Upper housing of a card shuffler, 200,000 a year. It holds 52 cards each side, passes them singly to the middle and collects them. x from the middle, y from mid-depth, heights from the table.

- Cards: 63.5 x 88.9 x 0.28–0.32, long edge inward.
- Feed tyres: crown at x ±44.5, height 71.0, perhaps 0.3 off; rollers within y ±9.
- Kickers: radius 18 about (±74.3, 55.3), within y ±6.
- Drive cases below: tops from height 66.4 (x 37) to 69 (x 98).
- Base: rim at 15.5, 204 x 96; posts to 58 at (±84, −21), (±54, 32), 2.9 screws entering 7.5.
- Tray: floor 65.6 wide, 93.8 long, at height 19, leaves frontward.
- Start lever: 61 wide, top at 17, through the front.
- Cover: skirts' outer faces x ±39.5, down to 87 (83 beyond y ±41); ears x 34–39.5 at 91.7; underside at 90.9; 2.2 screws at x ±23.7, height 87.4, front and rear, into lugs that end at y ±44.2.
- Flap: 2 mm pins at 89.4, y ±45.

The slot must pass 0.32 mm and stop 0.56, while the tyre may be 0.3 off. So both sides of the slot are in this one ABS moulding: a sill on the platform, and lips 0.38 mm higher and 1.65 mm further in. On a sloping card that gives about 0.47 mm. The lips act only on the card's ends, beyond y ±25, behind 25 degree ramps. In plan they clear the sill, so the core reaches them from below through a slot.

The platforms slope 4.5 degrees, which helps each stack settle against its gate. Fences 91 mm apart leave the cards about 2 mm. The tyre and fine ribs carry them, and windows let roller and kicker through.

The well narrows from 69 mm at the mouth to 66.3 at the rear floor, as the long slide that forms it needs draft. Walls are about 2 mm. Bosses under the platforms take the base's screws, and slotted cheeks cradle the flap's pins.

The part in FreeCAD (millimetres):

```python
"""Shell."""

from math import cos, radians, sin, tan

import FreeCAD as App
import Part
from FreeCAD import Vector

LENGTH, DEPTH = 205, 96
WALL = 2
THIN = 1.6
DRAFT = 0.5
SEAM = 15.5
TOP = 93.5
END = LENGTH / 2 - 0.7  # the end walls stand back behind the fences
FENCE_GAP = 91.4  # takes a poker card's 88.9 side
FENCE_MID, FENCE_END = (70, 90.8), 81.5
PLATFORM, SLOPE = (39, 69), 4.5
LINES_X, LINES_Y, LINES_H = (42, 96), (16, 24, 32, 40), 0.2
KICKER_WINDOW, ROLLER_WINDOW_X, ROLLER_WINDOW_W = (31.5, 14), 52, 21
WELL_HALF, WELL_FLOOR, WELL_TOP, WELL_BACK, WELL_CORNER = 34.5, 19, 71.5, 45.6, 4  # takes a poker card's 63.5 side
WELL_DRAFT = 0.6
SILL_CREST, SILL_FOOT = 41, 42.5
FEED_GAP, NOSE_LIFT, LEAD_IN, RAMP, LIP_Y = 0.5, 0.35, 0.7, 1.5, 25  # the gap passes one card of 0.3 and stops two
POST_TOP = 58
SMALL_CLEAR = 2.4
LARGE_PILOT = 2.3
LARGE_BOSS = 5.8
COVER_X = 39.5
COVER_FACE = TOP - 1
COVER_UNDER = COVER_FACE - THIN
SKIRT_Z, TAB_Z, TAB_Y, EAR_X, EAR_Z = 87, 83, 41, 34, 91.7
COVER_SCREW_X, COVER_SCREW_Z, SCREW_SEAT = 23.7, 87.4, 45.5
LUG_Y = 44.2
LUG_PLAY = 0.1
FLAP_Z = 89.4
FLAP_PIN = 2
FLAP_SEAT = 43.4
BAR_HALF = 30.5
BOX_Y = -21
POSTS = ((84, BOX_Y), (54, 32))
ROLLER_X = 44.5
ROLLER_RISE = 1.7
TYRE_R = 7.5
KICKER_X = 74.3
AXLE_D = 2
BORE = 2.2
CASE_TOP = (66.4, 69)
SIDES = (1, -1)


def lean(height, angle=DRAFT):
    return height * tan(radians(angle))


def platform(x):
    return PLATFORM[1] + lean(x - PLATFORM[0], SLOPE)


ROLLER = (ROLLER_X, platform(ROLLER_X) + ROLLER_RISE - TYRE_R)
TYRE_TOP = ROLLER[1] + TYRE_R - (BORE - AXLE_D) / 2
CARD_SLOPE = (platform(LINES_X[1]) + LINES_H - TYRE_TOP) / (LINES_X[1] - ROLLER_X)
SILL_Z = TYRE_TOP - CARD_SLOPE * (ROLLER_X - COVER_X) - NOSE_LIFT
GATE_X, GATE_Z = COVER_X - WALL / 2, SILL_Z - lean(RAMP, SLOPE) + FEED_GAP


def pad(width, depth, z0, z1, draft=1):
    """A block that has this size at z0 and narrows toward z1."""
    height = abs(z1 - z0)
    x, y, inset = width / 2, depth / 2, lean(height, draft)
    block = Part.makeWedge(-x, 0, -y, inset - y, inset - x, x, height, y, y - inset, x - inset)
    block = block.rotated(Vector(0, 0, 0), Vector(1, 0, 0), 90 if z1 > z0 else -90)
    return block.translated(Vector(0, 0, z0))


def peg(d, z0, z1, draft=1):
    """A round boss or core that has this diameter at its tip, z1, and widens toward z0."""
    height, base, way = abs(z1 - z0), Vector(0, 0, z0), Vector(0, 0, z1 - z0)
    if draft:
        return Part.makeCone(d / 2 + lean(height, draft), d / 2, height, base, way)
    return Part.makeCylinder(d / 2, height, base, way)


def pilot(d, mouth, end):
    """A cored hole that has this diameter halfway down."""
    return peg(d - lean(abs(end - mouth)), mouth, end, DRAFT)


def profile(points, y, depth):
    """A prism with these corners (x, z) that runs from y toward the front."""
    corners = [Vector(x, y, z) for x, z in points]
    return Part.Face(Part.makePolygon(corners + corners[:1])).extrude(Vector(0, -depth, 0))


def both_sides(points):
    return [(side * x, y) for x, y in points for side in SIDES]


def place(block, points):
    """Copies of a block at these points."""
    return [block.translated(Vector(x, y, 0)) for x, y in points]


def orient(block, placements):
    """Copies of a block at these placements."""
    copies = []
    for placement in placements:
        copy = block.copy()
        copy.Placement = placement * block.Placement
        copies.append(copy)
    return copies


def round_at(body, radius, *points):
    """Round the edges that run along y through these points (x, z)."""
    edges = [min(body.Edges, key=lambda edge: (edge.CenterOfMass - Vector(x, 0, z)).Length) for x, z in points]
    return body.makeFillet(radius, edges)


def well_section(y, half, low, floor, top):
    """The well's outline at y, with its two upper corners rounded."""
    reach = WELL_CORNER / tan(radians(90 - WELL_DRAFT) / 2)  # from the sharp corner to where the arc starts
    angle = radians(WELL_DRAFT)
    corner = Vector(half, y, top)
    centre = Vector(half - reach, y, top - WELL_CORNER)
    foot = Vector(low, y, floor)
    side = corner - Vector(reach * sin(angle), 0, reach * cos(angle))
    middle = centre + (corner - centre).normalize() * WELL_CORNER
    crown = Vector(half - reach, y, top)
    foot_l, side_l, middle_l, crown_l = [Vector(-p.x, p.y, p.z) for p in (foot, side, middle, crown)]
    curves = [
        Part.LineSegment(foot_l, foot),
        Part.LineSegment(foot, side),
        Part.Arc(side, middle, crown),
        Part.LineSegment(crown, crown_l),
        Part.Arc(crown_l, middle_l, side_l),
        Part.LineSegment(side_l, foot_l),
    ]
    return Part.Wire([curve.toShape() for curve in curves])


def well(grow=0, front=-DEPTH / 2 - 1):
    """The tunnel that the tray slides in, narrowing to the rear; grown, the outside of its walls."""
    sections = []
    for y in (front, WELL_BACK + grow):
        narrower, top = lean(y + DEPTH / 2) - grow, WELL_TOP + grow
        half, floor = WELL_HALF - narrower, WELL_FLOOR + narrower
        low = half - lean(top - floor, WELL_DRAFT)
        if grow:
            corners = [(-low, floor), (low, floor), (half, top), (-half, top), (-low, floor)]
            sections.append(Part.makePolygon([Vector(x, y, z) for x, z in corners]))
        else:
            sections.append(well_section(y, half, low, floor, top))
    return Part.makeLoft(sections, True, True)


def throats():
    # The slot under each gate, up to its two ramped lips; between these the gate stays clear of the card
    top = GATE_Z + LEAD_IN
    lip = profile(
        [(WELL_HALF, GATE_Z), (COVER_X - RAMP, GATE_Z), (COVER_X, top), (WELL_HALF, top)],
        -LIP_Y,
        DEPTH,
    )
    slot = pad(WALL + 0.4, DEPTH, CASE_TOP[0], top).translated(Vector(GATE_X, 0, 0))
    slot = slot.cut(lip).cut(lip.mirror(Vector(0, 0, 0), Vector(0, 1, 0)))
    return [slot, slot.mirror(Vector(0, 0, 0), Vector(1, 0, 0))]


def shell_room():
    """The hollow under the platforms, the gates and the well, with the lever's notch."""
    inner = END - WALL
    top = inner - lean(platform(inner) - SEAM, 1)
    roof = platform(top) - WALL
    room = profile(
        [(-inner, SEAM), (inner, SEAM), (top, roof), (0, platform(0) - WALL), (-top, roof)],
        DEPTH / 2,
        DEPTH,
    )
    notch = Part.makeBox(
        2 * BAR_HALF + 1, 3 * WALL, WALL + 1, Vector(-BAR_HALF - 0.5, -DEPTH / 2 - 1.5 * WALL, SEAM)
    )
    return (
        round_at(room, 1, (top, roof), (-top, roof))
        .fuse(throats())
        .common(pad(LENGTH, DEPTH - 2 * WALL, SEAM, TOP, DRAFT))
        .fuse(notch)
        .cut(well(WALL, -DEPTH / 2 - 2 * WALL))
    )


def shell_trough():
    """All that lies between the fences, above the platforms and beyond the end walls."""
    outer, inner = END - lean(platform(END) - SEAM, 1), WELL_HALF - 1.2
    sill = (SILL_FOOT, platform(SILL_FOOT)), (SILL_CREST, SILL_Z), (GATE_X, SILL_Z), (GATE_X, platform(GATE_X))
    right = [(END, SEAM), (outer, platform(outer)), *sill, (inner, platform(inner)), (inner, POST_TOP)]
    left = [(-x, z) for x, z in reversed(right)]
    deck = profile(right + left, DEPTH / 2, DEPTH)
    deck = round_at(deck, 3, *both_sides([(outer, platform(outer)), (inner, platform(inner))]))
    return pad(LENGTH + 10, FENCE_GAP, TOP + 1, SEAM, DRAFT).cut(deck)


def cover_screws():
    """Where the four heads bear; z points out of the wall."""
    return [
        App.Placement(Vector(x, y, COVER_SCREW_Z), App.Rotation(Vector(1, 0, 0), -90 if y > 0 else 90))
        for x, y in both_sides([(COVER_SCREW_X, -SCREW_SEAT), (COVER_SCREW_X, SCREW_SEAT)])
    ]


def cover_screw_hole():
    return peg(4.8, 6, 0).fuse(peg(SMALL_CLEAR, 0, LUG_Y - SCREW_SEAT - 0.1, 0))


def flap_seat(top):
    # Two cheeks that cradle one of the diverter's pins
    r, z = (FLAP_PIN + 0.4) / 2, FLAP_Z + 0.05
    left, right = Vector(-r, WALL, z), Vector(r, WALL, z)
    bottom = Part.Arc(left, Vector(0, WALL, z - r), right).toShape()
    sides = Part.makePolygon([right, Vector(r, WALL, top + 1), Vector(-r, WALL, top + 1), left])
    cradle = Part.Face(Part.Wire([bottom] + sides.Edges)).extrude(Vector(0, -2 * WALL, 0))
    gap = profile([(-0.5, WELL_TOP), (0.5, WELL_TOP), (0.7, FLAP_Z), (-0.7, FLAP_Z)], WALL, 2 * WALL)
    return pad(5.2, 3, WELL_TOP, top, DRAFT).cut(cradle).cut(gap)


def fence_point(x, z):
    return Vector(x, DEPTH, z)


corner = (LENGTH / 2 - lean(FENCE_END - SEAM, 1), FENCE_END)
top_right, top_left = fence_point(COVER_X, TOP), fence_point(-COVER_X, TOP)
corner_right, corner_left = fence_point(*corner), fence_point(-corner[0], corner[1])
foot_right, foot_left = fence_point(LENGTH / 2, SEAM), fence_point(-LENGTH / 2, SEAM)
outline = [
    Part.LineSegment(top_right, top_left),
    Part.Arc(top_left, fence_point(-FENCE_MID[0], FENCE_MID[1]), corner_left),
    Part.LineSegment(corner_left, foot_left),
    Part.LineSegment(foot_left, foot_right),
    Part.LineSegment(foot_right, corner_right),
    Part.Arc(corner_right, fence_point(*FENCE_MID), top_right),
]
fence = Part.Face(Part.Wire([curve.toShape() for curve in outline])).extrude(Vector(0, -2 * DEPTH, 0))
shell = round_at(fence, 6, *both_sides([corner])).common(pad(LENGTH + 10, DEPTH, SEAM, TOP + 1, DRAFT))
faces = sorted(shell.Faces, key=lambda face: face.CenterOfMass.y)
rims = [edge for face in (faces[0], faces[-1]) for edge in face.Edges if edge.CenterOfMass.z > SEAM + 1]
shell = shell.makeFillet(0.6, rims).cut(shell_trough())

# notches for the cover's ears
ear = pad(COVER_X - EAR_X + 0.4, DEPTH + 2, TOP + 1, EAR_Z)
shell = shell.cut(place(ear, both_sides([((EAR_X + COVER_X) / 2, 0)])))

# gates that hold the stacks back; they end just under the cover's tabs and skirts
inside = COVER_UNDER - 0.2
gates = both_sides([(GATE_X, 0)])
shell = shell.fuse(place(pad(WALL, DEPTH - WALL, GATE_Z, TAB_Z - 0.2, DRAFT), gates))
shell = shell.fuse(place(pad(WALL, 2 * TAB_Y - 0.6, GATE_Z, SKIRT_Z - 0.2, DRAFT), gates))

for side in SIDES:  # pads for the cover's screws and seats for the diverter
    pad_y = side * (LUG_Y + LUG_PLAY - lean(COVER_SCREW_Z - WELL_TOP) + 1.25)
    shell = shell.fuse(place(pad(7, 2.5, WELL_TOP, inside, DRAFT), both_sides([(COVER_SCREW_X, pad_y)])))
    shell = shell.fuse(flap_seat(inside).translated(Vector(0, side * (FLAP_SEAT + 1.5), 0)))

shell = shell.cut(well()).cut(shell_room())
shell = shell.cut(orient(cover_screw_hole(), cover_screws()))
shell = shell.cut(place(pad(*KICKER_WINDOW, TOP, POST_TOP, DRAFT), both_sides([(KICKER_X, 0)])))
roller_window = pad(ROLLER_WINDOW_X - WELL_HALF + 2, ROLLER_WINDOW_W, GATE_Z, ROLLER[1] + 1)
shell = shell.cut(place(roller_window, both_sides([((ROLLER_WINDOW_X + WELL_HALF - 2) / 2, 0)])))

# fine ribs that the cards glide on
middle = sum(LINES_X) / 2
ribs = [
    App.Placement(
        Vector(side * middle, way * y, platform(middle) - LINES_H),
        App.Rotation(Vector(0, 1, 0), -side * SLOPE),
    )
    for side in SIDES
    for y in LINES_Y
    for way in SIDES
]
shell = shell.fuse(orient(pad(LINES_X[1] - LINES_X[0], 1.1, 0, 2 * LINES_H, 40), ribs))

for x, y in both_sides(POSTS):  # screw bosses
    spot = Vector(x, y, 0)
    shell = shell.fuse(peg(LARGE_BOSS, platform(abs(x)) - 1, POST_TOP, DRAFT).translated(spot))
    shell = shell.cut(pilot(LARGE_PILOT, POST_TOP, platform(abs(x)) - WALL - 0.4).translated(spot))

result = shell.removeSplitter()
Part.show(result)
```
